The top surface of a robot's lifting plate, on which a food cabinet rests.

- Datum: centre of the plate's top. The plate is 324 (x) x 400 (y) mm with 16 mm corners.
- The cabinet, 160 kg laden, stands on two flat tubes 60 mm wide that run along x at y ±165. They must rest 8 mm above the plate.
- Standing up through this part: two sockets 52 mm across at (0, ±165); two 12 mm sensors at (−70, −150) and (70, 150); a plug at (0, −120), on to which a 24 mm contact disc comes down.
- Sixteen screw heads lie in four groups, at x ±(105 to 145), y ±(76 to 167). A technician must reach them without removing this part.
- The cabinet must not slip, and soup must not get through to the plate's holes.
- 300 a year.

Grip and sealing both point to rubber, and NBR stands up to grease from food. An 8 mm sheet gives the height asked for. It is cut by water jet, so every feature is a plain through cut, and stuck down over its whole face. A steel-rule die won't do: between the plug's hole and the nearer socket's only 2.5 mm of rubber remains, and in a sheet 8 mm thick a die would distort or tear so thin a web.

The outline is 316 x 392 mm, 4 mm inside the plate's edge all round. Holes of 53 mm clear the sockets and 14 mm the sensors. The plug gets 32 mm, so the 24 mm contact disc enters with 4 mm to spare all round.

These holes let soup down to the plate: a ring 0.5 mm wide stays open round each socket and 1 mm round each sensor, and the plate lies bare round the plug. The sheet alone therefore wouldn't keep soup out of the plate's holes. So before it is laid, I have sockets, sensors and plug each bedded in MS polymer sealant where they meet the plate; the sensors have no shoulder and get it all round their threads. Soup that runs into the gaps then stops at the plate's face. What squeezes out is wiped off flush: a bead left standing is wider than the rings and would hold the sheet off the plate. Silicone won't do, as traces of it keep the sheet's adhesive from holding.

Over each group of screws I cut a 48 x 100 mm window at (±125, ±121), to be closed with a separate rubber plug. The screws can then be bared while the glued sheet stays where it is. A 9 mm strip remains outside each window.

The pressure is low: two strips of 60 x 316 mm, less their holes and windows, leave about 26,500 mm², and 1,570 N over that is about 0.06 MPa.

CAD program (build123d, mm):

```python
"""Pad."""

from build123d import *

SIDES = (-1, 1)


def corners(x, y):
    return [(a * x, b * y) for a in SIDES for b in SIDES]


PAD_W = 324
PAD_R = 16
MAT_T = 8
MAT_IN = 4
PAD_L = 400
PAD_PLUG = (48, 100, 12)
PAD_PLUG_Y = 121
SCREW_X = 125
CONE_Y = 165
SOCKET_D = 52
SEAT_SWITCHES = [(s * 70, s * 150) for s in SIDES]
DOCK_AT = (0, -120)
DOCK_WAY = 32
UP = (Align.CENTER, Align.CENTER, Align.MIN)
CUT = Mode.SUBTRACT


def disc(d, z0, z1, at=((0, 0),), mode=Mode.ADD):
    with Locations(*[(x, y, z0) for x, y in at]):
        Cylinder(d / 2, z1 - z0, align=UP, mode=mode)


def holes(d, at, z0=-300, z1=300):
    disc(d, z0, z1, at, CUT)


def rounded(w, h, r, at=((0, 0),), plane=Plane.XY):
    with BuildSketch(plane) as sketch:
        with Locations(*at):
            RectangleRounded(w, h, r)
    return sketch.sketch


CONES = [(0, s * CONE_Y) for s in SIDES]
PAD_PLUGS = corners(SCREW_X, PAD_PLUG_Y)

with BuildPart() as pad:  # self-adhesive; with its plugs, and sealant under all that stands through it, it seals the lift plate's holes and screws
    extrude(rounded(PAD_W - 2 * MAT_IN, PAD_L - 2 * MAT_IN, PAD_R - MAT_IN), amount=MAT_T)
    holes(SOCKET_D + 1, CONES)
    holes(14, SEAT_SWITCHES)
    holes(DOCK_WAY, [DOCK_AT])
    extrude(rounded(*PAD_PLUG, PAD_PLUGS), amount=MAT_T, mode=CUT)

result = pad.part
```
